When the user opens the lid of a fluorescence spectrophotometer, a spring-return rotary solenoid must block the ultraviolet beam. This part is the moving flag, 300 a year.

Sizes in mm from the solenoid's horizontal shaft:

- Beam axis: parallel to the shaft, 37 to the left at the same height.
- The beam comes out of a tube of 26 bore and enters the sample chamber through a 23 port. The flag turns 5 in front of the port.
- Without current the flag covers the port. With current it turns 45° upward and must leave the whole tube bore free.
- It is fixed to a hub with a 22 flange, which has two M2 threads 17 apart, level with the shaft in the shut position. The 5 mm shaft passes through the flange.
- Free room: 53 to the left, 18 to the right, 42 up, 30 down.
- The solenoid is small (3 W), so the flag should be light. It must reflect little.

A flat flag is all the job needs, so I laser cut it from 1 mm 5052 sheet and anodise it black.

The end is a 28 mm disc, centred 37 mm from the shaft. Over the 23 mm port it overlaps 2.5 mm all round. After a 45° turn its centre has moved 2 x 37 x sin 22.5° = 28.3 mm, so its edge is 14.3 mm from the beam's axis and clears the 13 mm radius of the tube by 1.3 mm. A larger disc would soon cut into the open beam. It would also use up the room, because this one already reaches 51 of the 53 mm to the left.

A 10 mm arm joins it to a 24 mm disc that backs the hub's whole flange. The blade has about 1,150 mm² of metal, so it weighs 1,150 x 1 x 0.0027 = 3 g. As it opens upward, its own weight helps the spring to shut it.

CAD program (CadQuery, mm):

```python
"""Shutter blade."""

import cadquery as cq

BOTH = (-1, 1)

HUB_SCREWS = [(s * 8.5, 0) for s in BOTH]
SHUTTER_ARM = 37
SHUTTER_T = 1


def hub_holes(body, bore=5.3):
    return (
        body.faces(">Z")
        .workplane(origin=(0, 0, 0))
        .hole(bore)
        .pushPoints(HUB_SCREWS)
        .hole(2 * 1.2)
    )


blade = (
    cq.Workplane("XY")
    .center(-SHUTTER_ARM / 2, 0)
    .rect(SHUTTER_ARM, 10)
    .extrude(-SHUTTER_T)
    .union(cq.Workplane("XY").circle(12).extrude(-SHUTTER_T))
    .union(cq.Workplane("XY").center(-SHUTTER_ARM, 0).circle(14).extrude(-SHUTTER_T))
)

result = hub_holes(blade)
```
